In the middle of a picking robot's top deck, the motor that turns the tool must hang upright and partly sunk, with its gearbox's mounting face 82 mm below the deck. About the motor's axis, the deck has a 100 mm bore with six M5 threads 57.5 mm out, and a gasket begins 65 mm out; the gearbox, 60 mm round, has a 40 mm pilot and four M5 threads on a 52 mm circle, and under it a 32 mm hub turns from 87 mm below the deck. Two cables with 15 mm plugs come up from below to sockets 38.5 mm out. The mounting carries 16 N m and, if the shaft below jams, 3.8 kN along the axis; 200 are needed a year.

The motor needs a stiff, true seat 82 mm down a round hole, so the part is a flanged cup turned from 6061-T6. Deck fit, pilot bore and seat are all round one axis, which keeps the shaft central. At 200 a year a casting would still need all these faces turned.

The outside is 99.84 mm for the 100 mm bore, and the wall is 2.9 mm. A jam puts only 3.8 kN / (π x 97 x 2.9 mm²) = 4.3 MPa on it, so the wall could be thinner for strength. The floor is 8 mm thick and takes the gearbox screws from below. Its 40 mm bore centres the pilot and leaves 4 mm round the turning hub.

The flange is 128 mm across and 6 mm thick, and stays inside the gasket. Four 16 mm holes fit between the gearbox and the wall: two pass the cables with their plugs on, two let air up to the motor.

CAD program (OpenSCAD, mm):

```openscad
// Drive cup.

$fn = 192;

TOP = 209;
DRIVE_4_Z = 127;
REDUCER_4_PILOT = 40;
REDUCER_4_PCD = 52;
LEAD_4_R = 38.5;
CUP_D = 100;
CUP_WALL = 3;
CUP_FLOOR = 8;
CUP_FLANGE_D = 128;
CUP_FLANGE_T = 6;
CUP_SCREW_R = 57.5;
CUP_LEAD_D = 16;  // an M12 plug passes a lead hole
CUP_PLAY = 0.16;
LEAD = 0.5;  // lead-in chamfers
CLEAR_5 = 5.5;  // M5 clearance hole
eps = 0.1;

CUP_H = TOP - DRIVE_4_Z + CUP_FLOOR;


module circle_of(radius, count, start = 0) {
    for (k = [0 : count - 1])
        rotate([0, 0, start + 360 * k / count])
            translate([radius, 0, 0])
                children();
}


module hole(d) {
    translate([0, 0, -CUP_H - eps])
        cylinder(d = d, h = CUP_H + CUP_FLANGE_T + 2 * eps);
}


// Half section of the fourth drive's cup; z = 0 lies on the deck.
module cup_section() {
    r = (CUP_D - CUP_PLAY) / 2;
    floor_z = CUP_FLOOR - CUP_H;
    outside = [
        [r - 1, -CUP_H],
        [r, 1 - CUP_H],
        [r, 0],
        [CUP_FLANGE_D / 2, 0],
        [CUP_FLANGE_D / 2, CUP_FLANGE_T]
    ];
    inside = [
        [CUP_D / 2 - CUP_WALL + 1, CUP_FLANGE_T],
        [CUP_D / 2 - CUP_WALL, CUP_FLANGE_T - 1],
        [CUP_D / 2 - CUP_WALL, floor_z],
        [REDUCER_4_PILOT / 2 + LEAD, floor_z],
        [REDUCER_4_PILOT / 2, floor_z - LEAD],
        [REDUCER_4_PILOT / 2, -CUP_H]
    ];
    polygon(concat(outside, inside));
}


module cup() {
    difference() {
        rotate_extrude() cup_section();
        circle_of(CUP_SCREW_R, 6, 15) hole(CLEAR_5);
        circle_of(REDUCER_4_PCD / 2, 4, 45) hole(CLEAR_5);
        // two take the cables, two let air up to the motor
        circle_of(LEAD_4_R, 4) hole(CUP_LEAD_D);
    }
}

cup();
```
